Behind a robot vacuum's roller, a slot lets the owner reach the dirt throat. This part fills the slot and leads dirt on into the throat.

Heights are above the robot's underside, depths behind the slot's front edge, in mm:
- The slot is 149.6 wide; the housing's rear wall is 6 behind its front edge.
- A fixed sill in front is 9 high. The throat's lower edge is at 17, in the rear wall.
- The rear wall has two windows, 20 wide, centred 44.5 from the middle, with sills at height 4.
- At each end, a rib on the housing stops the part from above, at height 16.65.
- A rubber strip 1.5 thick is screwed on from below with 2.2 mm screws, at ±27 and ±65 from the middle and 2.55 behind the edge. It is cut away at the windows. The floor is 8 below the underside.
- The owner removes the part by hand, often; grit and hair abound.
- 100,000 a year.

Only 6 mm of depth is free, so the guard is a narrow trough, 149.2 mm long and 5.7 mm deep, open below and behind. Its top lies at 16.6 mm, just under the throat's edge. The front wall rises 7.6 mm above the sill, so the roller must sweep dirt up over it.

It has to come off without tools, so I use the two windows. A latch 18 mm wide hangs from the roof at each one, and its barb catches on the sill. The latches end 3 mm below the underside as finger tabs. A leg is about 10.8 mm long and up to 1.3 mm thick, and bends by 0.8 mm. The strain is 1.5 × 1.3 × 0.8 / 10.8² = 1.3%, which ABS bears repeatedly.

Four bosses take the strip's screws. They are hollowed from above, so they don't sink the thin roof. The front wall is 1.2 to 1.6 mm thick, with rounded inner corners along the roof.

The part in OpenSCAD (millimetres):

```openscad
/* Guard. It clicks into the slot behind the roller, and the scraper, the rubber strip that it carries, hides all but its latches. It comes off to clear the throat.
z is the height above the ground, with the underside at 8. y runs forward from the robot's middle, with the slot's front edge at -67.95. */

$fn = 96;

DRAFT = 0.6;  // degrees, on every moulded wall
SLOPE = tan(DRAFT);
SHUT = 3;  // degrees, on the edges of tall windows, where steel shuts on steel
SHUT_SLOPE = tan(SHUT);
THIN = 1.6;  // gear cases, ducts and small covers
PLAY = 0.2;  // running clearance of mouldings
FLOOR = 8;  // underside above the ground
SMALL_BOSS_D = 4.8;
SMALL_PILOT = 1.7;
GUARD_X = 74.6;  // it leads dirt on from the sill to the throat
GUARD_FRONT = -68;
GUARD_REAR = -73.7;
GUARD_ROOF = 23;
SCRAPER_SCREWS = [-65, -27, 27, 65];
SCRAPER_SCREW_Y = -70.5;
CATCH_X = 44.5;
CATCH_W = 18;
CATCH_SILL = 12;
CATCH_FOOT = 5;
CATCH_Z = CATCH_SILL + PLAY;

roof = GUARD_ROOF + THIN;
eps = 0.01;

// A section (y, z) extruded along x.
module along_x(x0, x1)
    translate([x0, 0, 0]) rotate([90, 0, 90]) linear_extrude(x1 - x0) children();

// A section (x, z) extruded along y.
module along_y(y0, y1)
    translate([0, y1, 0]) rotate([90, 0, 0]) linear_extrude(y1 - y0) children();

// A drafted round, d across at its root, the height start, above its end.
module taper(d, start, end)
    translate([0, 0, end])
        cylinder(h = start - end, d1 = d - 2 * SLOPE * (start - end), d2 = d);

// A drafted round, d across at its tip, the height end, below its start.
module boss(d, start, end)
    translate([0, 0, end])
        cylinder(h = start - end, d1 = d, d2 = d + 2 * SLOPE * (start - end));

// A drafted hole with a lead-in, for a thread-forming screw, open at the bottom.
module pilot(d, mouth, end)
    rotate_extrude()
        polygon([
            [0, mouth - eps], [d / 2 + 0.3, mouth - eps], [d / 2 + 0.3, mouth],
            [d / 2, mouth + 0.3], [d / 2 - SLOPE * (end - mouth), end], [0, end]
        ]);

// The roof and the drafted walls below it, still solid.
module shell() {
    inset = SLOPE * (GUARD_ROOF - FLOOR);
    intersection() {
        along_y(GUARD_REAR - 1, GUARD_FRONT + 1)
            polygon([
                [inset - GUARD_X, FLOOR], [GUARD_X - inset, FLOOR],
                [GUARD_X, GUARD_ROOF], [GUARD_X, roof],
                [-GUARD_X, roof], [-GUARD_X, GUARD_ROOF]
            ]);
        along_x(-GUARD_X - 1, GUARD_X + 1)
            polygon([
                [GUARD_REAR + inset, FLOOR], [GUARD_FRONT - inset, FLOOR],
                [GUARD_FRONT, GUARD_ROOF], [GUARD_FRONT, roof],
                [GUARD_REAR, roof], [GUARD_REAR, GUARD_ROOF]
            ]);
    }
}

// The space under the roof, open to the rear, with a cove along the roof.
module cavity(radius = 1.2, cove = THIN / 2) {
    cove_z = GUARD_ROOF - cove;
    cove_r = radius - SLOPE * (cove_z - FLOOR) - cove / cos(DRAFT);
    steps = 16;
    hull()
        for (x = [THIN - GUARD_X + radius, GUARD_X - THIN - radius],
             y = [GUARD_REAR - 5 + radius, GUARD_FRONT - THIN + 0.2 - radius])
            translate([x, y, 0])
                rotate_extrude()
                    polygon(concat(
                        [[0, FLOOR - eps], [radius + SLOPE * eps, FLOOR - eps]],
                        [for (i = [0 : steps])
                            let (a = DRAFT + (90 - DRAFT) * i / steps)
                            [cove_r + cove * cos(a), cove_z + cove * sin(a)]],
                        [[0, GUARD_ROOF]]
                    ));
}

// A latch, whose width grows toward its root.
module latch(x) {
    leg = GUARD_REAR;
    half = CATCH_W / 2 + SHUT_SLOPE * (GUARD_ROOF - CATCH_FOOT);
    intersection() {
        along_x(x - half - 1, x + half + 1)
            polygon([
                [leg, GUARD_ROOF + eps], [leg, GUARD_ROOF],
                [leg - 0.15, CATCH_Z + 3], [leg - 1.1, CATCH_Z + 0.6],
                [leg - 1.1, CATCH_Z], [leg + 0.05, CATCH_Z],
                [leg + 0.15, CATCH_FOOT], [leg + 1.05, CATCH_FOOT],
                [leg + 1.3, GUARD_ROOF], [leg + 1.3, GUARD_ROOF + eps]
            ]);
        along_y(leg - 2, leg + 2)
            polygon([
                [x - CATCH_W / 2, CATCH_FOOT], [x + CATCH_W / 2, CATCH_FOOT],
                [x + half, GUARD_ROOF], [x + half, GUARD_ROOF + 1],
                [x - half, GUARD_ROOF + 1], [x - half, GUARD_ROOF]
            ]);
    }
}

module guard() {
    difference() {
        union() {
            difference() {
                shell();
                cavity();
            }
            for (x = SCRAPER_SCREWS)
                translate([x, SCRAPER_SCREW_Y, 0])
                    boss(SMALL_BOSS_D - 0.3, GUARD_ROOF + 0.5, FLOOR);
        }
        for (x = SCRAPER_SCREWS)
            translate([x, SCRAPER_SCREW_Y, 0]) {
                pilot(SMALL_PILOT, FLOOR, FLOOR + 7);
                taper(2.4, roof + eps, FLOOR + 8.5);
            }
    }
    // Two latches hang from the roof and catch in the housing's windows
    for (x = [-CATCH_X, CATCH_X])
        latch(x);
}

guard();
```
